Driven by a power take-off, this shaft turns the front gear pair of a tandem oil pump and passes half its torque to the rear pair. Distances run from the middle of its gear, positive toward the take-off. The gear, 55 mm wide in a 60.8 mm pocket, meshes at 52 mm centres with 13 teeth of module 4, 25 degrees. Bushes of 35.04 mm bore lie from 35.5 to 65.5 on both sides, a 35 mm seal from 79 to 86, and a 30 x 72 x 19 ball bearing from 96.5. The square-cornered hub, ISO 14 6 x 26 x 30, has teeth from 132 to 167. At the tail, a coupling with an involute spline (module 1, 24 teeth, 25 degrees, 26 mm outside) reaches to −33.5. Peaks are 575 Nm in, 287 Nm out, 27 kN a bush and 4 kN of thrust; 3,000 a year.

Gear and shaft are one forging in 20MnCr5, carburised for the teeth and ground on the journals. The journals are 34.96 mm, which gives 0.08 mm of play and leaves room under the 42 mm tooth root for a 1 mm fillet.

Toward the take-off the diameters only fall, apart from a circlip groove, so seal and bearing go on from the end. A 2.5 mm shoulder and a circlip hold the bearing against thrust. The spline's tips are 29.7 mm, so the 30 mm bearing passes over them.

The spline centres the hub on its 25.97 mm root. Grooves down to 25 mm clear the hub's square corners, and 575 Nm shears that core at 187 MPa.

The tail has a broached socket 33 mm deep, with a 26.8 mm relief behind the teeth for the chips. There the wall is 4.1 mm, and 27 kN on a 16 mm lever bends it to about 160 MPa; fatigue is to be tested.

CAD program (build123d, mm):

```python
"""Drive shaft."""

from math import acos, asin, cos, degrees, pi, radians, sqrt, tan
from build123d import *

MODULE, TEETH, PRESSURE_ANGLE, THINNING = 4, 13, 25, 0.15
GEAR_W = 55
TIP_D = 60.65
FORM_D = 47.15
SHAFT_D, JOURNAL_D, SEAT_D, JOURNAL_R, LEAD_IN = 35, 34.96, 30.01, 1, 0.3  # journals f7, bearing seat k6
CENTRE_HOLE_D = 6
END_CHAMFER = 1
SPLINES, INPUT_ROOT_D, INPUT_TIP_D, INPUT_TOOTH_W, INPUT_SPLINE_L = 6, 25.97, 29.7, 5.94, 44
UNDERCUT_D, UNDERCUT_R, RUN_OUT_R = 25, 0.8, 8
SHAFT_OUT = 51
COUPLING_SPLINE = (1, 24, 25)
COUPLING_FORM_D = 22.2
SOCKET_D, SOCKET_FORM_D, SOCKET_ROOT_D, SOCKET_DEPTH, SOCKET_DRILL_D = 23, 26.1, 26.6, 33, 22
CHIP_ROOM_D, CHIP_ROOM_L, CHIP_ROOM_R = 26.8, 4.5, 1.25
HOUSING_L = 70
FLANGE_H = 82
BEARING_W = 19
BEARING_Z = 61.5
CLIP_PLAY = 0.03
SHAFT_GROOVE = (28.6, 1.6)
SHAFT_CLIP = (1.5, 3.5, 5, 2, 4.2)
BEARING_CLIP_Z = BEARING_Z + BEARING_W + CLIP_PLAY
BUSH_L = 30
JOURNAL_END = HOUSING_L / 2 + BUSH_L + 1
SOCKET_FLOOR = JOURNAL_END - SOCKET_DEPTH
SEAT_START = HOUSING_L / 2 + BEARING_Z
SEAT_END = HOUSING_L / 2 + BEARING_CLIP_Z + SHAFT_CLIP[0] - SHAFT_GROOVE[1]
NOSE_END = HOUSING_L / 2 + FLANGE_H + SHAFT_OUT
SPLINE_START = NOSE_END - INPUT_SPLINE_L
DOWN = (Align.CENTER, Align.CENTER, Align.MAX)
FLIP = Rot(0, 180, 0)


def polar(r, angle):
    return Vector(r, 0).rotate(Axis.Z, angle)


def turned(points):
    """A body of revolution about z, from the (radius, z) corners of its section."""
    with BuildPart() as body:
        with BuildSketch(Plane.XZ):
            Polygon(*points, align=None)
        revolve(axis=Axis.Z)
    return body.part


def toothed(module, teeth, angle, thinning, form, corner, tip):
    """Involute teeth, one of them on +x. The flanks run from diameter form to corner, and arcs through root and tip join them."""
    alpha, pitch_d, step = radians(angle), module * teeth, 360 / teeth
    thick, root = module * pi / 2 - thinning, pitch_d - 2.5 * module
    diameters = [form + (corner - form) * (k / 5) ** 1.5 for k in range(6)]
    rolls = [acos(pitch_d * cos(alpha) / d) for d in diameters]
    flank = [(d / 2, degrees(thick / pitch_d + tan(alpha) - alpha - tan(t) + t)) for d, t in zip(diameters, rolls)]
    with BuildSketch() as section:
        with BuildLine():
            for at in (k * step for k in range(teeth)):
                rise, fall = ([polar(r, at + side * a) for r, a in flank] for side in (-1, 1))
                Spline(*rise)
                ThreePointArc(rise[-1], polar(tip / 2, at), fall[-1])
                Spline(*fall)
                ThreePointArc(fall[0], polar(root / 2, at + step / 2), rise[0].rotate(Axis.Z, step))
        make_face()
    return section.sketch


def gear_section():
    return toothed(MODULE, TEETH, PRESSURE_ANGLE, THINNING, FORM_D, TIP_D, TIP_D)


def coupling_section(play=0):
    return toothed(*COUPLING_SPLINE, play, COUPLING_FORM_D, SOCKET_FORM_D, SOCKET_ROOT_D)


def socket_section():
    with BuildSketch() as section:
        add(coupling_section())
        Circle(SOCKET_D / 2)
    return section.sketch


def spline_gap():
    """The input spline's gap that lies on +x."""
    half, reach = 180 / SPLINES, UNDERCUT_D / 2 + UNDERCUT_R
    foot = polar(reach, half - degrees(asin((INPUT_TOOTH_W / 2 + UNDERCUT_R) / reach)))
    head = foot + polar(INPUT_TIP_D - INPUT_ROOT_D, half)
    with BuildSketch() as gap:
        Polygon((0, 0), (head.X, 0), head, foot, align=None)
        Circle(INPUT_ROOT_D / 2, mode=Mode.SUBTRACT)
        SlotCenterPoint((foot + head) / 2, foot, 2 * UNDERCUT_R)
        mirror(about=Plane.XZ)
    return gap.sketch


NOSE_R, SOCKET_MOUTH = INPUT_TIP_D / 2, (CHIP_ROOM_D - SOCKET_D) / 2 * sqrt(3)
PLAIN = [(JOURNAL_D / 2, JOURNAL_END - END_CHAMFER), (JOURNAL_D / 2 - END_CHAMFER, JOURNAL_END)]
NOSE = [(JOURNAL_D / 2, SEAT_START - END_CHAMFER), (JOURNAL_D / 2 - LEAD_IN, SEAT_START), (SEAT_D / 2, SEAT_START),
        (SEAT_D / 2, SEAT_END), (NOSE_R, SEAT_END + SHAFT_GROOVE[1]), (NOSE_R, NOSE_END - END_CHAMFER), (NOSE_R - END_CHAMFER, NOSE_END)]
SOCKET = [(SOCKET_DRILL_D / 2, SOCKET_FLOOR), (CHIP_ROOM_D / 2, SOCKET_FLOOR), (CHIP_ROOM_D / 2, SOCKET_FLOOR + CHIP_ROOM_L),
          (SOCKET_D / 2, SOCKET_FLOOR + CHIP_ROOM_L), (SOCKET_D / 2, JOURNAL_END - SOCKET_MOUTH), (CHIP_ROOM_D / 2, JOURNAL_END)]


def circles_at(part, z):
    return part.edges().filter_by(GeomType.CIRCLE).filter_by_position(Axis.Z, z - 0.01, z + 0.01).sort_by(SortBy.RADIUS)


def socket():
    """The room for the coupling in a journal on +z; the broach runs out behind the teeth."""
    with BuildPart() as room:
        add(turned([(0, SOCKET_FLOOR - SOCKET_DRILL_D / 2 * tan(radians(20))), *SOCKET, (0, JOURNAL_END)]))
        fillet([circles_at(room, SOCKET_FLOOR + z)[-1] for z in (0, CHIP_ROOM_L)], CHIP_ROOM_R)
        extrude(Pos(0, 0, SOCKET_FLOOR + CHIP_ROOM_L / 2) * socket_section(), SOCKET_DEPTH, dir=(0, 0, 1))
    return room.part


def gear_shaft(upper, oilway=0):
    """A gear in one piece with its two shaft ends."""
    top = upper[-1][1]
    mouth = max(CENTRE_HOLE_D, oilway + END_CHAMFER) / 2
    with BuildPart() as shaft:
        add(turned([(0, -JOURNAL_END), *[(r, -z) for r, z in reversed(PLAIN)], *upper, (0, top)]))
        extrude(gear_section(), GEAR_W / 2, both=True)
        fillet(shaft.edges(Select.NEW).filter_by(GeomType.CIRCLE), JOURNAL_R)
        with Locations(Pos(0, 0, top), Pos(0, 0, -JOURNAL_END) * FLIP):
            Cone(0, mouth, mouth * sqrt(3), align=DOWN, mode=Mode.SUBTRACT)
        if oilway:
            Hole(oilway / 2)
    return shaft.part


with BuildPart() as flute:
    gap = Pos(0, 0, SPLINE_START) * spline_gap()
    extrude(gap, INPUT_SPLINE_L, dir=(0, 0, 1))
    revolve(gap, Axis((INPUT_ROOT_D / 2 + RUN_OUT_R, 0, SPLINE_START), (0, -1, 0)), 50)
with BuildPart() as shaft:
    add(gear_shaft(NOSE))
    fillet(circles_at(shaft, SEAT_START)[0], JOURNAL_R)
    with BuildSketch(Plane.XY.offset(SEAT_END)):
        Circle(SHAFT_D / 2)
        Circle(SHAFT_GROOVE[0] / 2, mode=Mode.SUBTRACT)
    extrude(amount=SHAFT_GROOVE[1], mode=Mode.SUBTRACT)
    with PolarLocations(0, SPLINES, 180 / SPLINES):
        add(flute.part, mode=Mode.SUBTRACT)
    add(FLIP * socket(), mode=Mode.SUBTRACT)

result = shaft.part
```
